- Removable wall panel with six air nozzles, one on each side of an air shower; 600 a year. One of them also covers the final filter.
- Datum: middle of its face; x across, y up, mm.
- Room: door frames at x ±430, joints to the next panels at y ±510.
- M4 supports at x ±414, y ±180 and ±475, with their tips 1.2 behind the face.
- Seats 15 behind the face carry 5 mm foam, to be squeezed to 3.5 all round.
- Nozzles at x ±225, y 0 and ±365. Each has a dish 138.9 across where it passes the wall, a flat 160 rim in front, and three M3 studs on a 150 circle, at 90°, 210° and 330°, with 4.5 flanges at their roots.
- Four stiffening angles go across the back.
- Air behind it: about 380 Pa.
- Wiped daily with 70% isopropanol.

The panel is a shallow pan of 1.2 mm DC01, laser cut and folded, and powder coated once its stiffeners are welded on. The folded edges do the sealing: they are 11.5 deep, so when the screws draw the sheet on to its supports, 3.5 mm is left for the foam.

At 854 x 1018 it clears the door frames by 3 mm and each joint line by 1, so it comes straight out into the passage.

Air pushes it inward with 0.854 x 1.018 m² x 380 Pa = 330 N, or 41 N on each of eight screws. Their holes are slots of 7 x 5, which give an M4 screw 1.5 mm of play sideways, where the welded posts vary.

The nozzle holes are 139, just over the dish, and the 160 rim hides their edge. The stud holes are 5.5 rather than 3.2, so that the studs' 4.5 flanges pass through and the rim lies flat on the wall.

The part in CadQuery (millimetres):

```python
"""Nozzle panel."""

from math import cos, radians, sin
import cadquery as cq

DEPTH = 1000
T = 1.2
SEAM = 0.2  # root gap of welded butts
FRAME_DEPTH = 70
END = DEPTH / 2
POST = END - FRAME_DEPTH  # from the panel's middle to the door frames
LOW_SEAM, HIGH_SEAM = 590, 1610
PANEL_SLOT = (7, 5)
PANEL_GAP, JAMB_GAP, PANEL_DEPTH = 2, 3, 11.5
PANEL_WIDTH = 2 * (POST - JAMB_GAP)
MIDDLE = (LOW_SEAM, HIGH_SEAM)
SCREW_Y, SCREW_Z = 414, {MIDDLE: (625, 920, 1280, 1575)}
NOZZLE_SPOTS = [(x, y) for x in (-225, 225) for y in (-365, 0, 365)]
NOZZLE_HOLE = 139
NOZZLE_STUD_R = 75
PANEL_STUD_HOLE = 5.5


def bent(plane, a, depth, t=T):
    """Section of a sheet with its face at z = 0 and both edges folded down at -a and a. Each inside radius is t."""
    return (
        cq.Workplane(plane)
        .moveTo(a, -depth)
        .lineTo(a, -2 * t)
        .tangentArcPoint((a - 2 * t, 0), relative=False)
        .lineTo(2 * t - a, 0)
        .tangentArcPoint((-a, -2 * t), relative=False)
        .lineTo(-a, -depth)
        .lineTo(t - a, -depth)
        .lineTo(t - a, -2 * t)
        .tangentArcPoint((2 * t - a, -t), relative=False)
        .lineTo(a - 2 * t, -t)
        .tangentArcPoint((a - t, -2 * t), relative=False)
        .lineTo(a - t, -depth)
        .close()
    )


def ring(radius, count, start=0):
    return [(radius * cos(radians(start + 360 * k / count)), radius * sin(radians(start + 360 * k / count))) for k in range(count)]


def pan(length, width, depth=PANEL_DEPTH, t=T):
    """A sheet with its face at z = 0 and four edges folded down, corner to corner."""
    a, b = length / 2, width / 2
    base = cq.Workplane("XY", origin=(0, 0, -depth))
    sides = base.pushPoints([(s * (a - t / 2), 0) for s in (-1, 1)]).box(
        t, 2 * (b - t - SEAM), depth - 2 * t, centered=(True, True, False)
    )
    ends = cq.Workplane("XY", origin=(0, 0, -depth)).pushPoints([(0, s * (b - t / 2)) for s in (-1, 1)]).box(
        2 * (a - t - SEAM), t, depth - 2 * t, centered=(True, True, False)
    )
    return (
        bent("XZ", a, depth, t)
        .extrude(b - 2 * t, both=True)
        .union(bent("YZ", b, depth, t).extrude(a - 2 * t, both=True))
        .union(sides)
        .union(ends)
    )


def middle(span):
    return sum(span) / 2


def panel(span):
    return (
        pan(PANEL_WIDTH, span[1] - span[0] - PANEL_GAP)
        .copyWorkplane(cq.Workplane("XY"))
        .pushPoints([(s * SCREW_Y, z - middle(span)) for z in SCREW_Z[span] for s in (-1, 1)])
        .slot2D(*PANEL_SLOT)
        .cutThruAll()
    )


NOZZLE_HOLES = ring(NOZZLE_STUD_R, 3, 90)

result = (
    panel(MIDDLE)
    .copyWorkplane(cq.Workplane("XY"))
    .pushPoints(NOZZLE_SPOTS)
    .hole(NOZZLE_HOLE)
    .copyWorkplane(cq.Workplane("XY"))
    .pushPoints([(x + u, y + v) for x, y in NOZZLE_SPOTS for u, v in NOZZLE_HOLES])
    .hole(PANEL_STUD_HOLE)
)
```
